Loose support that raises low microplates in a heat-sealing press. Heights are from the face it stands on.

- It stands in a nest for the SBS footprint, 128.4 x 86.2 mm, 4 mm deep. The nest's outside is 133 x 91 mm.
- On top it locates plates of 127.76 x 85.48 mm, 10 to 28 mm high, whose flat well bottoms lie 2.4 mm above the skirt's edge.
- It also bears PCR plates: 96 conical wells of 0.2 ml, 17° included angle, 9 mm pitch. Their skirts then hang much lower.
- The wells, not the skirt, must take up to 300 N from above.
- Plate, 0.1 mm foil and a 0.5 mm frame on it must pass under an edge 49 mm up.
- The hot face waits 50 mm up, and the foil must meet it within 23 mm of lift.
- Fingers must grip the plate. Spills should be caught, and the part is washed by hand.
- 1,500 yearly.

Height comes first. With the bearing face at h, a 10 mm plate reaches the hot face in time if h is at least 50 - 0.1 + 2.4 - 10 - 23 = 19.3 mm. A 28 mm plate passes the edge if h is at most 49 - 0.6 - 28 + 2.4 = 22.8 mm. I take 21.

The block is milled from 6061 and anodised, for washing. Its foot has the SBS outline, 5 mm high; above that it widens to 133 x 91 mm.

A pad of 108 x 72 mm enters the skirt and bears the wells. Round it a moat 12 mm deep leaves room for hanging skirts and catches spills. The nest is 128.4 x 86.2 mm with a 0.8 mm lead-in, and its corners are relieved for the cutter.

The pad has 96 blind 17° cones with 5.6 mm mouths, so they hold liquid too. Gaps 70 mm long in both long sides admit fingers.

CAD program (FreeCAD, mm):

```python
"""Adapter. Raises plates of 9 to 28 mm on an SBS foot. Flat wells lie on its pad, and those of PCR plates sit in 96 blind cones."""

import math
import FreeCAD as App
import Part
from FreeCAD import Vector

SBS_L = 127.76
SBS_W = 85.48
SBS_R = 3.2
NEST_L = 128.4
NEST_W = 86.2
WELLS, WELL_D, WELL_TIP_D, WELL_ANGLE, WELL_LEAD = (9, 9, 12, 8), 5.6, 3.2, 17, 0.5
WELL_CONE = (WELL_D - WELL_TIP_D) / 2 / math.tan(math.radians(WELL_ANGLE / 2))
NEST_OUTSIDE, NEST_R, NEST_RIM, LEAD_IN, RELIEF_R, PAD, PAD_R = (133, 91), 4, 4, 0.8, 3, (108, 72), 3
RELIEF_AT = [(s * (NEST_L / 2 - 2), t * (NEST_W / 2 - 2)) for s in (-1, 1) for t in (-1, 1)]
ADAPTER_FOOT, ADAPTER_H, ADAPTER_MOAT, FINGER_GAP, FINGER_DOWN = 5, 21, 12, 70, 7
SIDES = (-1, 1)


def block(xs, ys, zs):
    """A box between two limits on each axis."""
    return Part.makeBox(*(abs(b - a) for a, b in (xs, ys, zs)), Vector(min(xs), min(ys), min(zs)))


def rounded_wire(length, width, r, z):
    """The outline of a centred rectangle with round corners, at height z."""
    x, y = length / 2, width / 2
    k = r * (1 - math.sqrt(0.5))
    curves = [
        Part.LineSegment(Vector(-x + r, -y, z), Vector(x - r, -y, z)),
        Part.Arc(Vector(x - r, -y, z), Vector(x - k, -y + k, z), Vector(x, -y + r, z)),
        Part.LineSegment(Vector(x, -y + r, z), Vector(x, y - r, z)),
        Part.Arc(Vector(x, y - r, z), Vector(x - k, y - k, z), Vector(x - r, y, z)),
        Part.LineSegment(Vector(x - r, y, z), Vector(-x + r, y, z)),
        Part.Arc(Vector(-x + r, y, z), Vector(-x + k, y - k, z), Vector(-x, y - r, z)),
        Part.LineSegment(Vector(-x, y - r, z), Vector(-x, -y + r, z)),
        Part.Arc(Vector(-x, -y + r, z), Vector(-x + k, -y + k, z), Vector(-x + r, -y, z)),
    ]
    return Part.Wire([c.toShape() for c in curves])


def rounded_block(length, width, r, z, height):
    """A centred plate with round corners, standing on height z."""
    return Part.Face(rounded_wire(length, width, r, z)).extrude(Vector(0, 0, height))


def nest(pad, moat):
    """The hollow of an SBS nest, with a lead-in and relieved corners. Its pad enters the plate's skirt and bears the wells; the moat round it keeps spills."""
    floor, top = pad - moat, pad + NEST_RIM
    hollow = block((-NEST_L / 2, NEST_L / 2), (-NEST_W / 2, NEST_W / 2), (floor, top))
    reliefs = [Part.makeCylinder(RELIEF_R, top - floor, Vector(x, y, floor)) for x, y in RELIEF_AT]
    lead_in = Part.makeLoft([
        rounded_wire(NEST_L, NEST_W, 1, top - LEAD_IN),
        rounded_wire(NEST_L + 2 * LEAD_IN, NEST_W + 2 * LEAD_IN, 1 + LEAD_IN, top),
    ], True, True)
    hollow = hollow.multiFuse(reliefs + [lead_in]).removeSplitter()
    return hollow.cut(rounded_block(*PAD, PAD_R, floor, moat))


cone_z = -WELL_LEAD - WELL_CONE
well = Part.makeCylinder(WELL_TIP_D / 2, ADAPTER_MOAT + cone_z, Vector(0, 0, -ADAPTER_MOAT))
well = well.multiFuse([
    Part.makeCone(WELL_TIP_D / 2, WELL_D / 2, WELL_CONE, Vector(0, 0, cone_z)),
    Part.makeCone(WELL_D / 2, WELL_D / 2 + WELL_LEAD, WELL_LEAD, Vector(0, 0, -WELL_LEAD)),
]).removeSplitter()

adapter = rounded_block(SBS_L, SBS_W, SBS_R, 0, ADAPTER_FOOT)
adapter = adapter.fuse(rounded_block(*NEST_OUTSIDE, NEST_R, ADAPTER_FOOT, ADAPTER_H + NEST_RIM - ADAPTER_FOOT)).removeSplitter()
adapter = adapter.cut(nest(ADAPTER_H, ADAPTER_MOAT))
for t in SIDES:
    adapter = adapter.cut(block((-FINGER_GAP / 2, FINGER_GAP / 2), (t * PAD[1] / 2, t * NEST_W), (ADAPTER_H - FINGER_DOWN, ADAPTER_H + NEST_RIM)))
dx, dy, nx, ny = WELLS
adapter = adapter.cut([
    well.translated(Vector((i - (nx - 1) / 2) * dx, (j - (ny - 1) / 2) * dy, ADAPTER_H))
    for i in range(nx) for j in range(ny)
])

result = adapter.removeSplitter()
Part.show(result)
```
